Needed: an undercover for a small quadcopter that is also its landing gear, 60,000 a year. Origin under the rotors' midpoint, z from the ground, nose −y, mm.

- Belly above: flat underside at z 10.6, with locating ribs whose outer faces are at x ±8.85.
- Circuit board: 16.4 wide, y −16.4 to 14.2, underside z 6.5. Clamp it at (±6, 11.5); a third screw is at (4.5, −18.6), ahead of the board, in a boss of the belly that ends at z 6.5. Screws are 1.4 × 5, from below.
- On the board's underside: a camera looking down at (0, −9.2), with a 3.8 barrel that ends at z 2.9, and a 14 × 14 heat sink at (0, 1.4) reaching z 2.5. Both need openings, and the board needs air.
- Battery latch: a 15 wide tongue, underside z 10.1, bends down over the tail near y 34. Stop it after 1.7.
- A 0.5 aerial wire must lie away from the board.
- Landing load: 6.4 N on one foot. Stance at least 38 × 38.

The cover is a tub with 1 mm walls and its floor 2.5 mm above the ground, so the heat sink ends level with the underside. Four legs splay from its sides to feet 42 × 44 mm apart.

PA6 suits legs that take knocks, and injection moulding forms tub and legs together. Each leg is 3.3 mm wide with a 1.3 mm channel open at the top. That keeps the walls near 1 mm, and one channel houses the aerial. At the root, 8.1 mm deep, the two side walls alone see 6.4 × 12.8 / (2 × 8.1²/6) = 3.7 MPa.

Three pillars rise to z 6.5 round the screws, and the rear two clamp the board. The heads sink to z 5.5, clear of the ground.

The floor has a 4.4 mm hole for the camera, a 14.6 mm square window for the heat sink, and five slots aft; two more are in the sloping front wall. A notch in each side of the rim lets in rotor wash. A notch in the tail has its floor at z 8.4, which stops the latch after 1.7 mm.

The part in FreeCAD (millimetres):

```python
"""Keel. The vented cover of the video board, on four splayed legs; its tail is the stop under the latch."""

import math
import FreeCAD as App
import Part
from FreeCAD import Vector

DRAFT = 0.75
SLOPE = math.tan(math.radians(DRAFT))
SHUT_OFF = 4  # the lean of edges along which the halves of a mould slide shut on each other
WALL = 1
UNDERSIDE = 28
VENT_WIDTH = 1.2
TUB = [(UNDERSIDE, 12.9, -31.8, 48), (10.6, 12.6, -30.4, 48)]
LATCH_HALF = 7.5
LATCH_STOP = 8.4
KEEL, KEEL_R = [(TUB[1][0], 9.9, -28.2, 37), (2.5, 9.75, -21.2, 27)], 2
LEG_ROOT, FOOT, LEG_WIDTH, LEG_CHANNEL, FOOT_HEIGHT = (9.4, 15.3), (21, 22), 3.3, 1.3, 3
KEEL_VENTS = [*((x, -25.4, -22.4) for x in (2.4, 4.8)), *((x, 17, 25) for x in (-4.8, -2.4, 0, 2.4, 4.8))]
KEEL_LOUVRE = (-8.5, -0.5, 2.4)
KEEL_SCREW_SEAT, PILLAR_D = 5.5, 4.8
SMALL_CLEAR_D = 1.6
VIDEO_Z = 6.5
VIDEO_MOUNTS = [(x, y) for y in (-11.5, 11.5) for x in (-6, 6)]
KEEL_SCREWS = [*VIDEO_MOUNTS[2:], (4.5, -18.6)]
FLOW_Y = -9.2
SINK_Y = 1.4
SINK = (14, 14, 4)


def peg(d, z0, z1, x=0, y=0):
    """A drafted round: d across at z0, narrowing toward z1."""
    height = abs(z1 - z0)
    return Part.makeCone(d / 2, d / 2 - SLOPE * height, height, Vector(x, y, z0), Vector(0, 0, z1 - z0))


def outline(x0, x1, y0, y1, z, r=0):
    """A level rectangle at z with corners of radius r."""
    if not r:
        return Part.makePolygon([Vector(x0, y0, z), Vector(x1, y0, z), Vector(x1, y1, z), Vector(x0, y1, z), Vector(x0, y0, z)])
    centres = [(x1 - r, y1 - r), (x0 + r, y1 - r), (x0 + r, y0 + r), (x1 - r, y0 + r)]
    arcs = [Part.makeCircle(r, Vector(x, y, z), Vector(0, 0, 1), 90 * i, 90 * i + 90) for i, (x, y) in enumerate(centres)]
    edges = []
    for arc, following in zip(arcs, arcs[1:] + arcs[:1]):
        edges += [arc, Part.makeLine(arc.Vertexes[-1].Point, following.Vertexes[0].Point)]
    return Part.Wire(edges)


def pad(x0, x1, y0, y1, z0, z1, r=0, draft=DRAFT):
    """A drafted block with corners of radius r: full size at z0, narrowing toward z1."""
    inset = abs(z1 - z0) * math.tan(math.radians(draft))
    return Part.makeLoft([outline(x0, x1, y0, y1, z0, r),
                          outline(x0 + inset, x1 - inset, y0 + inset, y1 - inset, z1, r - inset if r else 0)], True, True)


def both_sides(shape):
    return [shape, shape.mirror(Vector(0, 0, 0), Vector(1, 0, 0))]


def vents(slots, z0, z1):
    return [pad(x - VENT_WIDTH / 2, x + VENT_WIDTH / 2, y0, y1, z0, z1, 0.4) for x, y0, y1 in slots]


def tub(rows, wall, radius):
    """A tub between its rim and its floor, wall inside the skin."""
    (rim, *upper), (floor, *lower) = rows
    slopes = [(a - b) / (rim - floor) for a, b in zip(upper, lower)]
    sections = []
    for z in (rim + 0.5 * bool(wall), floor + wall):
        half, front, rear = [v + s * (z - floor) + inward * wall * math.hypot(1, s) for v, s, inward in zip(lower, slopes, (-1, 1, -1))]
        sections.append(outline(-half, half, front, rear, z))
    shape = Part.makeLoft(sections, True, True)
    return shape.makeFillet(radius - wall, [e for e in shape.Edges if rim - e.CenterOfMass.z > 0.1])


LEG_LENGTH = math.dist(LEG_ROOT, FOOT)


def at_legs(shape):
    """A shape drawn along +x from a leg's root, at all four legs."""
    legs = []
    for end in (1, -1):
        for side in (1, -1):
            angle = math.degrees(math.atan2(end * (FOOT[1] - LEG_ROOT[1]), side * (FOOT[0] - LEG_ROOT[0])))
            root = Vector(side * LEG_ROOT[0], end * LEG_ROOT[1], 0)
            legs.append(shape.rotated(Vector(0, 0, 0), Vector(0, 0, 1), angle).translated(root))
    return legs


def along_leg(points, half):
    """The outline (distance from the root, z), drawn out to half on both sides of a leg."""
    corners = [Vector(u, -half, z) for u, z in points]
    return Part.Face(Part.makePolygon(corners + corners[:1])).extrude(Vector(0, 2 * half, 0))


def over_leg():
    """The room above a leg's sloping back."""
    rim, tip = KEEL[0][0], LEG_LENGTH + LEG_WIDTH / 2 + 0.3
    return along_leg([(2.6, rim), (tip, FOOT_HEIGHT), (tip + 2, FOOT_HEIGHT), (tip + 2, rim + 1), (2.6, rim + 1)], LEG_WIDTH)


def leg_channel():
    """A leg's hollow, open upward and into the keel; the Wi-Fi aerial lies in one."""
    rim, floor = KEEL[0][0], KEEL[1][0] + WALL
    below = along_leg([(-3, -1), (-3, floor + 0.02), (0.5, floor + 0.02), (LEG_LENGTH - 1.4, WALL + 0.1), (LEG_LENGTH + 3, WALL + 0.1), (LEG_LENGTH + 3, -1)], LEG_WIDTH)
    return pad(-2.4, LEG_LENGTH + LEG_CHANNEL / 2, -LEG_CHANNEL / 2, LEG_CHANNEL / 2, rim + 0.1, 0, 0.45).cut(below)


def keel_notches():
    """Notches in the keel's rim: one a side for the rotors' wash, and one whose floor stops the latch."""
    rim, half, (front, rear, depth) = KEEL[0][0], KEEL[0][1] + 0.7, KEEL_LOUVRE
    return [pad(-half, half, front, rear, rim + 0.5, rim - depth, draft=SHUT_OFF),
            pad(-LATCH_HALF - 0.55, LATCH_HALF + 0.55, KEEL[1][3], KEEL[0][3] + 1, rim + 0.5, LATCH_STOP, draft=SHUT_OFF)]


rim, bottom = KEEL[0][0], KEEL[1][0]
floor, half, inside = bottom + WALL, LEG_WIDTH / 2, tub(KEEL, 0.4, KEEL_R)

leg = pad(-3, LEG_LENGTH + half, -half, half, rim, 0, half - 0.15)
leg = leg.cut(along_leg([(-4, -1), (-4, bottom + 0.02), (0.5, bottom + 0.02), (LEG_LENGTH - 1.4, 0), (LEG_LENGTH - 1.4, -1)], LEG_WIDTH))
leg = leg.cut(over_leg())

keel = tub(KEEL, 0, KEEL_R)
keel = keel.fuse(at_legs(leg)).removeSplitter()
keel = keel.fuse(pad(-2.5, 2.5, KEEL[0][2], KEEL[0][2] + 1.2, rim, rim - 0.6)).removeSplitter()  # the land of the gate
keel = keel.cut(tub(KEEL, WALL, KEEL_R))
keel = keel.cut(at_legs(leg_channel()))
# Pillars for its screws, the rear ones tied to the walls; they clamp the video board too
keel = keel.fuse([peg(PILLAR_D + 0.1, floor - 0.5, VIDEO_Z, *p).common(inside) for p in KEEL_SCREWS]).removeSplitter()
x, y = KEEL_SCREWS[1]
keel = keel.fuse(both_sides(pad(x, KEEL[1][1], y - 1.6, y + 1.6, floor - 0.5, VIDEO_Z - 0.3).common(inside))).removeSplitter()
keel = keel.cut([peg(PILLAR_D - 1.8, bottom - 0.5, KEEL_SCREW_SEAT, *p) for p in KEEL_SCREWS])
keel = keel.cut([peg(SMALL_CLEAR_D + 0.03, KEEL_SCREW_SEAT - 0.5, VIDEO_Z + 0.5, *p) for p in KEEL_SCREWS])
# The flow camera's eye, the heat sink's window, and vents
gap = SINK[0] / 2 + 0.3
keel = keel.cut([peg(4.4, bottom - 1, floor + 1, 0, FLOW_Y), pad(-gap, gap, SINK_Y - gap, SINK_Y + gap, bottom - 0.5, floor + 0.2, 0.5), *vents(KEEL_VENTS, bottom - 1, rim - 2)])
keel = keel.cut(keel_notches())

result = keel.removeSplitter()
Part.show(result)
```
